- A laboratory tube rotator stands on four of these feet, one near each corner of its stand.
- Above: the stand's flat floor, 2 mm steel, with a 5.5 mm hole for each foot. Its underside must lie 20 mm above the bench, so that the turning tubes clear the bench by 15 mm.
- Below: a rubber tread, 34 mm across and 3 mm thick with a 10 mm bore, glued to the foot. It alone touches the bench and must not creep sideways.
- Room: tubes turn 3 mm in front of the floor's front edge, which is 18 mm from the hole. Stay within 21 mm of the hole's axis.
- Load: 5.5 kg of machine and tubes plus a 25 N push. If the machine rocks, one foot may take all 80 N, or 25 N sideways at the bench.
- Surroundings: 5 to 40 °C, drips, wiping with 70% ethanol.
- 12,000 a year.

The foot has to set a 20 mm height, hold a rubber tread and take a side push. At 12,000 a year it is moulded in ABS, which stands short ethanol wipes at low stress.

A 40 mm body carries a 12 mm neck that meets the floor. The 2.5 mm top alone is too thin for an 8 mm long M5 insert. With the neck, the 6 mm bore is 9.5 mm long. A sideways 25 N at the bench gives 25 x 20 / 159 mm³ = 3 MPa in the neck, and a 0.8 mm fillet eases its foot.

The body is hollow, as a solid one would sink while cooling. Eight ribs, 1.6 mm thick at the root, reach down to carry the tread's upper face, which is glued to their ends so that the tread stays on when the machine is lifted. The skirt ends 1.5 mm above the bench. It surrounds half the tread's thickness with 0.2 to 0.3 mm of play, so the rubber cannot creep far, while the other half stands proud to grip.

The part in CadQuery (millimetres):

```python
"""Foot."""

import cadquery as cq

FOOT_D, FOOT_H, FOOT_TOP, FOOT_NECK, FOOT_WALL = 40, 20, 13, 12, 2.5
TREAD_T = 3
TREAD_PROUD = 1.5

rim, seat, ceiling = FOOT_D / 2, TREAD_T, FOOT_TOP - FOOT_WALL
foot = (
    cq.Workplane("XZ")
    .polyline([
        (2.95, ceiling), (rim - FOOT_WALL - 0.6, ceiling), (rim - FOOT_WALL - 0.2, TREAD_PROUD), (rim - 0.3, TREAD_PROUD), (rim, FOOT_TOP),
        (FOOT_NECK / 2 + 0.2, FOOT_TOP), (FOOT_NECK / 2, FOOT_H), (3.02, FOOT_H), (2.95, FOOT_TOP),
    ])
    .close()
    .revolve(360, (0, 0, 0), (0, 1, 0))
    .edges("%CIRCLE")
    .filter(lambda e: min(abs(e.radius() - r) for r in (rim - 0.3, FOOT_NECK / 2 + 0.2)) < 0.01)
    .fillet(0.8)
)

# ribs that carry the tread
ribs = (
    cq.Workplane("YX", origin=(0, 0, ceiling))
    .polarArray(11.5, 0, 360, 8)
    .rect(13, 1.6)
    .extrude(ceiling - seat, taper=1)
)

result = foot.union(ribs)
```
